This is the base of a linear module, and a carriage runs inside it on balls. Datum: x = 0 in the middle, z = 0 at the base, y = 0 at the motor end.

- Two rows of 6 mm balls, centres at x ±30, z 22.5, 45° contact, running the full 340 mm length.
- Carriage: flanks at x ±29.5, underside at z 15.5, and a keel to x ±11 at z 11. It enters from one end.
- A rubber seal on each end of the carriage wipes the raceways. Its lower edge is at z 9.75 out to x ±12.5, and rises at 12° from z 11.55 at x ±16 to x ±30.35. Steel strips on the flanks reach x ±29.9 above z 27, and over the walls down to z 29.5.
- The screw's bearing cover stands in the motor end to y 5: 43 mm across, centre at z 32, so down to z 10.5.
- A 0.8 mm wire runs behind each row at x ±33.5.
- M6 socket screws to the machine at x ±23, y 70, 170 and 270, below the carriage.
- End pieces at both ends: M4 at x ±38, z 5.5 and 20; 4 mm dowels at x ±22, z 6.5.
- Switch rail on either flank: M2.5 at z 18.5, y 70 and 270.
- Overall width 86 mm.
- Load 412 N down with 120 N m in pitch; 694 N either way along y at the motor end, 32 mm above the base.
- Light dust and oil mist. 1,000 a year.

The balls need hard, accurate tracks, and everything else hangs on the same block. I make it one piece of C45, milled from flat bar. The raceways are induction hardened to 58 HRC and ground within 0.01 mm of their place from base and edges, so they lie true to the mounting face.

Each raceway is a gothic arch with a flank radius of 3.12 mm, 0.52 of the ball, so each row carries load up, down and toward its own wall, and the two together carry it in every direction. A slot 1.4 mm wide in its floor reaches x 34.3 and clears the wire by 0.4 behind, and by 0.3 above and below. Outside it 8.2 mm of wall remains.

Both ends of each raceway open out by 0.5 mm over the last 3 mm. A ball outside the channel can stand 0.1 mm out against its wire, and would catch on a sharp end as the carriage enters. A 45° chamfer would only blunt that edge: a 6 mm ball that stands 0.1 mm out meets it at 15°, and never touches the chamfer's face. The taper lies at 9.5° and eases the ball in. At work no ball comes that near the ends.

The floor drops to z 9.5 in the middle, 1.5 mm under the keel and 1 mm under the bearing cover. The M6 counterbores go down to z 5.5, so the 6 mm heads end at 11.5, 4 mm below the carriage's underside but only 0.5 mm below its end seals. No washer may go under them. A relief 26 mm wide and 0.5 deep lets the base rest on two outer strips. The end pieces' dowels are pressed into reamed holes 7 mm deep.

The part in build123d (millimetres):

```python
"""Channel. Base and guide rail in one: a raceway is ground into each wall."""

from math import cos, hypot, radians, sin, sqrt, tan
from build123d import *

BREAK = 0.3  # edge break and lead-in
ROOT_R = 0.5  # round the floors of the counterbores
PITCH = {2.5: 0.45, 3: 0.5, 4: 0.7, 5: 0.8, 6: 1, 12: 1}  # ISO metric; M12 is fine
CORE = {2.5: 2.05, 3: 2.5, 4: 3.3, 5: 4.2, 6: 5}
CLEAR = {2.5: 2.9, 3: 3.4, 4: 4.5, 6: 6.6}
DRILL_POINT = 140
CHANNEL_L, CHANNEL_W, CHANNEL_H = 340, 86, 29
FLANK_X, WALL_X = 42.5, 30.5
SHOULDER_X, SHOULDER_ANGLE = 36, 30
FLUTE_Z, FLUTE_H, FLUTE_X = 11, 5, 41.5  # the groove above the reference edge
TROUGH_X, TROUGH_Z = 12.5, 9.5
SLOPE_X, SLOPE_Z, SLOPE_ANGLE, FLOOR_R = 16, 11.3, 12, 4
RELIEF_W, RELIEF_H = 26, 0.5  # under the base
EDGE = 0.5
BASE_X, BASE_YS = 23, (70, 170, 270)
BASE_SPOT_D, BASE_SPOT_Z = 11, 5.5  # counterbores for ISO 4762 M6
SIDE_YS, SIDE_Z, SIDE_DEPTH = (70, 270), 18.5, 5
END_X, END_ZS, END_DEPTH = 38, (5.5, 20), 9  # M4 in both ends
PIN_X = 22
PIN_Z = 6.5
PIN_D = 4
PIN_IN = 7
PIN_TIGHT = 3.98
CONTACT = 45  # every ball groove is a gothic arch with this contact angle
GUIDE_CONFORMITY = 0.52
GUIDE_BALL = 6
RACE_X, RACE_Z = 30, 22.5
WIRE_SLOT_W = 1.4
WIRE_SLOT_X = 34.3
LEAD_IN, LEAD_IN_L = 0.5, 3  # taper round both ends of each raceway: depth and length
END_HOLES = [(side * END_X, z) for z in END_ZS for side in (1, -1)]
PINS = [(side * PIN_X, PIN_Z) for side in (1, -1)]
HANGING = (Align.CENTER, Align.CENTER, Align.MAX)


def across(y, z=0):
    """The plane across the stage at y; its own x and y are x and z, and it faces the motor."""
    return Plane(origin=(0, y, z), x_dir=(1, 0, 0), z_dir=(0, -1, 0))


def facing(way, points):
    """Places at these points whose z looks that way."""
    return [Location(Plane(origin=p, z_dir=way)) for p in points]


def turned(outline):
    """A solid of revolution about z from its (radius, z) corners."""
    return Solid.revolve(Face(Wire.make_polygon([(r, 0, z) for r, z in outline])), 360, Axis.Z)


def drill_tip(d):
    return d / 2 / tan(radians(DRILL_POINT / 2))


def drill_depth(thread, depth):
    """Depth of the tap drill's full diameter under a blind thread."""
    return depth + 2.5 * PITCH[thread]


def tapped(thread, depth):
    """A blind tapped hole that goes down from the origin, with its countersink."""
    r, core, deep = thread / 2, CORE[thread] / 2, drill_depth(thread, depth)
    return turned([(0, 0), (r + BREAK, 0), (r, -BREAK), (r, -depth), (core, -depth), (core, -deep), (0, -deep - drill_tip(2 * core))])


def reamed(d, depth):
    """A blind dowel hole over its pilot."""
    pilot = (PIN_D - 0.2) / 2
    return turned([(0, 0), (d / 2 + BREAK, 0), (d / 2, -BREAK), (d / 2, -depth), (pilot, -depth), (pilot, -depth - 1), (0, -depth - 1 - drill_tip(2 * pilot))])


def race_mouth():
    """The taper that leads the balls into a raceway; its point runs out in the ball's own room."""
    r = GUIDE_BALL / 2 + LEAD_IN
    return turned([(0, 0), (r, 0), (0, -r * LEAD_IN_L / LEAD_IN)])


def cut(tool, places):
    """Takes the tool out of the piece that is being built, at each place."""
    with Locations(*places):
        add(tool, mode=Mode.SUBTRACT)


def pocket(outline, depth, way=(0, 0, -1), draft=0):
    """The room behind a sketch, with a radius round its floor."""
    with BuildPart() as room:
        extrude(outline, depth, dir=way, taper=draft)
        fillet(room.faces().sort_by(Axis((0, 0, 0), way))[-1].edges(), ROOT_R)
    return room.part


def disc(d):
    with BuildSketch() as outline:
        Circle(d / 2)
    return outline.sketch


def both_sides(half):
    """A symmetric outline from the corners of its right half."""
    return [*half, *((-x, z) for x, z in reversed(half))]


def corners(sketch, *points):
    """The corners of a sketch that lie at these points or at their mirror images."""
    return [v for v in sketch.vertices() if any(hypot(abs(v.X) - abs(x), v.Y - y) < 0.01 for x, y in points)]


def gothic_arch(ball, conformity, slant=0):
    """The room round a ball between two grooves that face each other along x; the section may lie at a slant to their run."""
    r, flank, c, s, wide = ball / 2, conformity * ball, cos(radians(CONTACT)), sin(radians(CONTACT)), 1 / cos(radians(slant))
    back = flank - r
    floor, lip = sqrt(flank**2 - (back * s) ** 2) - back * c, sqrt(flank**2 - (back * c) ** 2) - back * s
    with BuildSketch() as room:
        with BuildLine():
            for a in (1, -1):
                for b in (1, -1):
                    ThreePointArc((a * floor, 0), (a * r * c, b * r * s * wide), (0, b * lip * wide))
        make_face()
    return room.sketch


def channel_section():
    foot, corner_z = CHANNEL_W / 2, SLOPE_Z + (WALL_X - SLOPE_X) * tan(radians(SLOPE_ANGLE))
    shoulder_z = CHANNEL_H - (FLANK_X - SHOULDER_X) * tan(radians(SHOULDER_ANGLE))
    with BuildSketch() as section:
        Polygon(*both_sides([
            (RELIEF_W / 2, RELIEF_H), (RELIEF_W / 2, 0), (foot - EDGE, 0), (foot, EDGE), (foot, FLUTE_Z),
            (FLUTE_X, FLUTE_Z), (FLUTE_X, FLUTE_Z + FLUTE_H), (FLANK_X, FLUTE_Z + FLUTE_H), (FLANK_X, shoulder_z),
            (SHOULDER_X, CHANNEL_H), (WALL_X + BREAK, CHANNEL_H), (WALL_X, CHANNEL_H - BREAK), (WALL_X, corner_z),
            (SLOPE_X, SLOPE_Z), (TROUGH_X, TROUGH_Z)]), align=None)
        fillet(corners(section, (WALL_X, corner_z), (TROUGH_X, TROUGH_Z), (SLOPE_X, SLOPE_Z)), FLOOR_R)
        with Locations((RACE_X, RACE_Z), (-RACE_X, RACE_Z)):
            add(gothic_arch(GUIDE_BALL, GUIDE_CONFORMITY), mode=Mode.SUBTRACT)
        with Locations((0, RACE_Z)):
            Rectangle(2 * WIRE_SLOT_X, WIRE_SLOT_W, mode=Mode.SUBTRACT)
    return section.sketch


with BuildPart() as channel:
    extrude(across(0) * channel_section(), -CHANNEL_L)
    base_holes = [(side * BASE_X, y, CHANNEL_H) for y in BASE_YS for side in (1, -1)]
    cut(pocket(disc(BASE_SPOT_D), CHANNEL_H - BASE_SPOT_Z), base_holes)
    with Locations(*base_holes):
        Cylinder(CLEAR[6] / 2, CHANNEL_H, align=HANGING, mode=Mode.SUBTRACT)
    for side in (1, -1):
        cut(tapped(2.5, SIDE_DEPTH), facing((side, 0, 0), [(side * FLANK_X, y, SIDE_Z) for y in SIDE_YS]))
    for y, way in ((0, -1), (CHANNEL_L, 1)):
        cut(tapped(4, END_DEPTH), facing((0, way, 0), [(x, y, z) for x, z in END_HOLES]))
        cut(reamed(PIN_TIGHT, PIN_IN), facing((0, way, 0), [(x, y, z) for x, z in PINS]))
        cut(race_mouth(), facing((0, way, 0), [(side * RACE_X, y, RACE_Z) for side in (1, -1)]))

result = channel.part
```
